- Holds two inductive sensors inside a clamp's head and closes the slot they enter by.
- Datum (mm): x rearward from the piston rod, y across, z up from the head's underside.
- Head: rear face at x 36 up to z 35, then x 32 up to z 75, where a fixture bracket may lie flat against it. The slot spans y 0 to 11.5, z 10.5 to 75, and up to z 31 it also reaches across to y −7.8; behind the wall above, which stands from x 32 to 36, it runs on to z 81.5. It is open inward to x 21.3.
- Only M5 threads at y/z −18.5/6.5 and 5.7/6.5 are free for fixing.
- Sensors 8 × 8 × 14, faces at x 21.7: one at y/z 5.15/72.4, one at −3/16.5. Their height must trim by 1 either way.
- A plug box, 47 × 18, sits behind at z 21.5, with an M5 screw at y 0, z 18. Both leads pass into it.
- Weld spatter; 800 a year.

The upper sensor sits behind the bracket's face, where no screw can be reached. So the carrier is a long rail with a flange at its foot. The rail's tip, at z 78, hooks 3 mm behind the head's wall, and two screws hold the flange.

PBT-GF30 is stiff and does not disturb an inductive sensor. One moulding replaces a bracket, a cover and a cable guide, which pays for a simple tool. Rail and boss draw along x with 0.6° of draft.

The rail is an L: a 2.2 mm web for stiffness and a strip about 2 mm thick that fills the slot. Its back stays 0.15 mm below the bracket's face. The web's corners are cut back so that the rail can swing in about its tip.

The flange is 49 × 32 × 3 mm. Its 7 mm slots let the M5 screws trim the height by 1 mm either way. The rail's step just above the flange therefore lies 1.2 mm below the head's own step, and at the top of that trim it reaches z 34.8. Only 0.3 mm below, it would rise to z 35.7 and keep a bracket that reaches down to z 35 from lying flat. Low lips locate the box, and a boss takes a threaded insert for its screw.

The part in CadQuery (millimetres):

```python
"""Cassette carrier. A flange, and an L-section rail that carries the sensors and closes the slot in the head. The rail is held at both ends."""

import cadquery as cq

REAR = 36
BLOCK_TOP = 35
BODY_Y = 25
BAND_REAR = 32
BAND_TOP = 75
TOP = 148.5
FLANGE_T, FLANGE_W, FLANGE_H, FLANGE_Z = 3, 49, 32, 17.5
FLANGE_SCREWS, TRIM = [(-18.5, 6.5), (5.7, 6.5)], 1  # slots let the cassette slide, to set the shut signal
BOX_Y = 47
BOX_H = 18
BOX_Z = 21.5
BOX_SCREW_Z = -3.5
WALL = 1.8
DRAFT = 0.6
SOCKET_Y = 7.5
SOCKET_Z = 3.7
WINDOW_LOW, WINDOW_TOP, SLOT_Y, RAIL_PLAY, RAIL_X, RAIL_T = 10.5, 31, 11.5, 0.15, 21.5, 2.2
RAIL_TOP = 78
BOX_AT = REAR + FLANGE_T

STRIP_FACE, RAIL_Y, RAIL_LOW = BAND_REAR - RAIL_PLAY, SLOT_Y - RAIL_PLAY, WINDOW_LOW + TRIM + RAIL_PLAY
STRIP_X, LEDGE_Z, LEDGE_DRAFT = BAND_REAR - 2.3, BLOCK_TOP - TRIM - 0.3, 0.12  # trimmed fully up, the rail's step stays below the head's
INSERT_Z = BOX_Z + BOX_SCREW_Z


def behind_slot():
    """All that lies in front of the head's stepped rear face; the rail stays below the mounting face."""
    return (
        cq.Workplane("XZ")
        .polyline([
            (0, -20), (REAR, -20), (REAR, LEDGE_Z - LEDGE_DRAFT),
            (STRIP_FACE, LEDGE_Z + LEDGE_DRAFT), (STRIP_FACE, TOP), (0, TOP),
        ])
        .close()
        .extrude(BODY_Y, both=True)
    )


def box_lips():
    """They locate the box, from the middle of its rim."""
    inside = (
        cq.Workplane("YZ")
        .rect(BOX_Y - 2 * WALL - 2.9, BOX_H - 2 * WALL - 2.9)
        .extrude(1.5)
        .edges("|X")
        .fillet(0.5)
    )
    return (
        cq.Workplane("YZ")
        .rect(BOX_Y - 2 * WALL - 0.3, BOX_H - 2 * WALL - 0.3)
        .extrude(1.5)
        .edges("|X")
        .fillet(1.8)
        .cut(inside)
        .cut(cq.Workplane("YZ").rect(BOX_Y / 2, BOX_H).extrude(1.5))
    )


def drafted(y0, y1, z0, z1, depth):
    """A rectangular bar that runs forward from the flange."""
    return (
        cq.Workplane("YZ", origin=(REAR, (y0 + y1) / 2, (z0 + z1) / 2))
        .rect(y1 - y0, z1 - z0)
        .extrude(-depth, taper=DRAFT)
    )


web, strip, boss, nib = RAIL_Y - RAIL_T, WINDOW_TOP + 0.8, 5.5, RAIL_TOP - BAND_TOP

insert_boss = (
    cq.Workplane("YZ", origin=(REAR, 0, INSERT_Z))
    .placeSketch(cq.Sketch().rect(2 * boss, 2 * boss).vertices(">Y").fillet(4))
    .extrude(-(REAR - STRIP_X), taper=DRAFT)
)
carrier = (
    drafted(web, RAIL_Y, RAIL_LOW, RAIL_TOP, REAR - RAIL_X)
    .union(drafted(RAIL_PLAY, RAIL_Y, strip, RAIL_TOP, REAR - STRIP_X))
    .union(insert_boss)
    .intersect(behind_slot())
)

# The web's corners are cut back, so that the rail swings in about its tip
for z, way in ((RAIL_LOW, 1), (RAIL_TOP, -1)):
    carrier = carrier.cut(
        cq.Workplane("XZ")
        .polyline([(RAIL_X, z), (RAIL_X + nib, z), (RAIL_X, z + way * nib)])
        .close()
        .extrude(BODY_Y, both=True)
    )

flange = (
    cq.Workplane("YZ", origin=(REAR, 0, 0))
    .moveTo(0, FLANGE_Z)
    .rect(FLANGE_W, FLANGE_H)
    .pushPoints(FLANGE_SCREWS)
    .slot2D(5 + 2 * TRIM, 5.5, 90)
    .pushPoints([(0, BOX_Z + SOCKET_Z + 0.6)])  # lead slot
    .slot2D(2 * SOCKET_Y + 3, 4)
    .extrude(FLANGE_T)
)
insert_bore = cq.Workplane("YZ", origin=(BOX_AT, 0, INSERT_Z)).circle(6 / 2).extrude(-7.5)

result = (
    carrier
    .union(flange)
    .union(box_lips().translate((BOX_AT, 0, BOX_Z)))
    .cut(insert_bore)
)
```
